This piece holds a dummy steering wheel in a toy car's cockpit, where curious fingers will press it. Its datum is the middle of an opening in the dashboard's rear face, 5.4 mm high, 2.4 mm wide and right through the dashboard's 2.5 mm. From there, the centre of the wheel's underside lies 8 mm to the rear and 7.7 mm up; the wheel is a disc 16.5 mm across and 2.5 mm thick, leaning 45° so that it faces up and back toward the driver, with an opening of 5.4 x 2.4 mm in its middle, the long side in the car's vertical plane. The yearly need is 20,000.

Both openings lie in the same vertical plane, so one flat piece can join them, and the 45° lean is simply an angle in its outline. A round column would need a machined joint at each end.

The piece is laser-cut from 2.5 mm plywood. A 5.5 mm tab at each end presses into its opening with 0.1 mm of grip both ways, and its chamfered end leads it in.

A tab alone would let the wheel rock. The column therefore bears on the wheel's underside over 8 mm and on the dashboard over 9 mm, from 4 mm below the middle of its tab to 5 mm above. The lower edge runs up to the wheel from a 2 mm rounded corner.

CAD program (OpenSCAD, mm):

```openscad
// Steering column, drawn flat: x runs forward and y up from the middle of the dashboard's opening, z through the thickness from the left face.
//
// DASH_X (the middle of the dashboard's thickness) and the first figure of STEERING_AT count forward from the car's rear axle; the second one and COLUMN_ROOT_H are heights above the deck's top.

$fn = 96;

PLY = 2.5;  // basswood three-ply, as gauged for each batch (2.3 to 2.7): the width of the openings for the tabs follows it, their length doesn't
LEAD_IN = 0.4;  // chamfer on the end of every tab
SHORT_TAB = 5.5;
CORNER_R = 1;
DASH_X = 105;
STEERING_AT = [94, 27];  // middle of its face
STEERING_LEAN = 45;
COLUMN_W = 8;
COLUMN_FOOT = [-4, 5];  // its edge on the dashboard, below and above its tab
COLUMN_ROOT_H = 17.5;  // middle of its tab in the dashboard

x = STEERING_AT[0] + PLY * sin(STEERING_LEAN) - (DASH_X - PLY / 2);
h = STEERING_AT[1] - PLY * cos(STEERING_LEAN) - COLUMN_ROOT_H;
dx = COLUMN_W / 2 * cos(STEERING_LEAN);
dh = COLUMN_W / 2 * sin(STEERING_LEAN);

// A tab that hangs from the x axis.
module tab(length, height = PLY) {
    polygon([
        [-length / 2, LEAD_IN],
        [-length / 2, LEAD_IN - height],
        [LEAD_IN - length / 2, -height],
        [length / 2 - LEAD_IN, -height],
        [length / 2, LEAD_IN - height],
        [length / 2, LEAD_IN]
    ]);
}

// The column without its tabs, rounded where its lower edge meets the foot.
module web() {
    r = 2 * CORNER_R;
    turn = atan2(h - dh - COLUMN_FOOT[0], -PLY - (x - dx));  // slope of the lower edge
    centre = [-PLY + r * tan(turn / 2), COLUMN_FOOT[0] + r];
    steps = ceil($fn * turn / 360);
    polygon(concat(
        [[0, COLUMN_FOOT[0]], [0, COLUMN_FOOT[1]], [x + dx, h + dh], [x - dx, h - dh]],
        [for (i = [0 : steps])
            let (a = -90 - turn * (1 - i / steps))
            centre + r * [cos(a), sin(a)]]
    ));
}

linear_extrude(PLY)
    union() {
        web();
        rotate(90) tab(SHORT_TAB);
        translate([x, h]) rotate(180 + STEERING_LEAN) tab(SHORT_TAB);
    }
```
